Two pistons in a brake master cylinder are pushed apart by a spring, and a shoulder screw limits how far. We need the piece that links spring and screw to the rear piston. Heights count from the floor of that piston's 18 mm hollow.

- The spring is 17 mm outside and 13 mm inside. It presses the piece onto the floor with 91 N at rest and 188 N at full stroke.
- The screw's head, 7 mm across and 3 mm high, must be caught at 20 mm height, with its 4 mm shoulder pointing away from the floor.
- In braking, the head moves 16 mm toward the floor and must stay free.
- The spring's seat may take up no more than 1 mm of its length.
- It lives in DOT 4 brake fluid, which takes up water with age.
- Yearly need: 300,000.

A cup with a flange does both jobs: the spring holds the flange down, and the screw's head sits inside and pulls on the bottom. I draw it from 0.61 mm stainless 304, which stands the depth, with one anneal on the way, and does not rust in old fluid.

The diameter has to fit between head and spring. A bore of 9.5 mm leaves 1.25 mm round the head, and the outside of 10.7 mm leaves over 1 mm to the spring. Inside, the cup is 20 mm deep. After 16 mm of travel the 3 mm head is still 1 mm above the piston's floor.

The flange is 17.2 mm across, so it backs the whole spring and still drops into the 18 mm hollow. A 4.5 mm hole passes the shoulder freely. The screw pulls with 91 N at most, which is about 5 MPa in the wall. The flange has more to bear: the spring presses on it 2.4 mm outside the wall, which bends its root with about 110 MPa. Annealed 304 yields at about 205 MPa, so drawing sets the thickness and not strength. The corners are rounded for the draw.

The part in CadQuery (millimetres):

```python
"""Spring cup."""

import cadquery as cq

STROKE = 32
HOLLOW_L = 26
SPRING_ROOM = STROKE / 2 + HOLLOW_L
CUP_T = 0.61
FLOATING_SPIGOT = 2
TIE = (4, 20, 7, 3, 2)
CUP_H = SPRING_ROOM - FLOATING_SPIGOT - TIE[1]
CUP, CUP_HOLES = [(8.6, 0), (4.75, 0, 1.7), (4.75, CUP_H, 1.2), (0, CUP_H)], [((0, 0), TIE[0] + 0.5)]

rim = CUP[0][0]
wall, _, foot_r = CUP[1]
crown_r = CUP[2][2]

cup = (
    cq.Workplane("XZ")
    # inner face, from the rim up to the axis
    .moveTo(rim, 0)
    .lineTo(wall + foot_r, 0)
    .tangentArcPoint((wall, foot_r), relative=False)
    .lineTo(wall, CUP_H - crown_r)
    .tangentArcPoint((wall - crown_r, CUP_H), relative=False)
    .lineTo(0, CUP_H)
    # outer face, back down to the rim
    .lineTo(0, CUP_H + CUP_T)
    .lineTo(wall - crown_r, CUP_H + CUP_T)
    .tangentArcPoint((wall + CUP_T, CUP_H - crown_r), relative=False)
    .lineTo(wall + CUP_T, foot_r)
    .tangentArcPoint((wall + foot_r, CUP_T), relative=False)
    .lineTo(rim, CUP_T)
    .close()
    .revolve(360, (0, 0, 0), (0, 1, 0))
    .faces(">Z")
    .workplane(origin=(0, 0, 0))
    .hole(CUP_HOLES[0][1])
)

result = cup
```
